To slide the table of a pencil hardness tester home, the operator pulls up a knob, which lifts a sprung half nut off the feed screw. This part closes the nut's housing, holds the spring down and lets the pull stem through.

Take the housing's top face, 23.5 x 18 mm, as zero. It has a 10 mm hole, 5.5 mm deep, that opens into the nut's bore. The nut's top rests at -9 mm and rises 3.5 mm, until it stops against the housing at -5.5 mm. The spring is 6.7 mm outside and must be 19 mm long with the nut down; it then gives 8.8 N, and 12 N with the nut up. The stem is 4.96 mm across; the nut's own bore guides the moving parts. The knob, 12.5 mm across underneath, comes to rest at +15 mm.

The table's edge passes 12 mm from the axis. The part is touched daily and wiped with alcohol. Plan for 300 a year.

The spring needs 19 mm above a nut that rests at -9 mm, so its ceiling must be at +10 mm. That makes the part a tall sleeve, turned from 303 stainless bar, which takes alcohol without a coating.

The spring room is 7.1 mm across, 0.2 mm clear of the spring all round, and open below. Above it, 5 mm of 5.1 mm bore lets the stem through. The bore is loose on purpose: the nut is already guided, and a second close guide could bind.

A spigot 10.03 mm across presses into the housing with 0.03 mm of interference and resists the spring's 12 N. It is 5.3 mm long, 0.2 mm less than the hole, so the rising nut stops on the housing and can't knock the sleeve out.

A 17 x 5 mm flange sets the sleeve's height on the housing. The barrel above is 12.5 mm across, as wide as the knob's underside, and ends at +15 mm as the knob's rest.

The part in build123d (millimetres):

```python
"""Release sleeve. Origin under the flange."""

from build123d import *

PRESS = 0.03  # interference of pressed seats
EDGE = 0.6  # chamfer on the flange's upper rim
LEAD_IN = 0.3  # taper at the spigot's lower end, to start it in the hole
HOUSING_H = 16.5
HOUSING_Z = 59
HOUSING_TOP = HOUSING_Z + HOUSING_H
HALF_NUT_TOP = 66.5
FLANGE_D, FLANGE_H, SLEEVE_D, SLEEVE_H = 17, 5, 12.5, 15
SPIGOT_D, SPIGOT_L, SPRING_ROOM_D, SLEEVE_BORE = 10, 5.3, 7.1, 5.1
SPRING_FITTED = 19
Z = Vector(0, 0, 1)
UNDER_PLANE = (Align.CENTER, Align.CENTER, Align.MAX)


def facing(at, way, across=None):
    """A place whose z axis points the given way, and its x axis across."""
    return Plane(at, x_dir=across, z_dir=way).location


def bore(d, depth):
    """A flat-bottomed or through hole under each current location."""
    Cylinder(d / 2, depth, align=UNDER_PLANE, mode=Mode.SUBTRACT)


def turn(*outline):
    """Revolves an outline of (diameter, z) corners about z."""
    with BuildSketch(Plane.XZ) as half:
        Polygon(*[(d / 2, z) for d, z in outline], align=None)
    revolve(half.sketch, Axis.Z)


with BuildPart() as sleeve:
    turn((SLEEVE_BORE, -SPIGOT_L), (SPIGOT_D - LEAD_IN, -SPIGOT_L), (SPIGOT_D + PRESS, LEAD_IN - SPIGOT_L), (SPIGOT_D + PRESS, 0),
         (FLANGE_D, 0), (FLANGE_D, FLANGE_H - EDGE), (FLANGE_D - 2 * EDGE, FLANGE_H), (SLEEVE_D, FLANGE_H),
         (SLEEVE_D, SLEEVE_H - 0.3), (SLEEVE_D - 0.6, SLEEVE_H), (SLEEVE_BORE, SLEEVE_H))
    with Locations(facing((0, 0, HALF_NUT_TOP - HOUSING_TOP), -Z)):
        bore(SPRING_ROOM_D, SPRING_FITTED)

result = sleeve.part
```
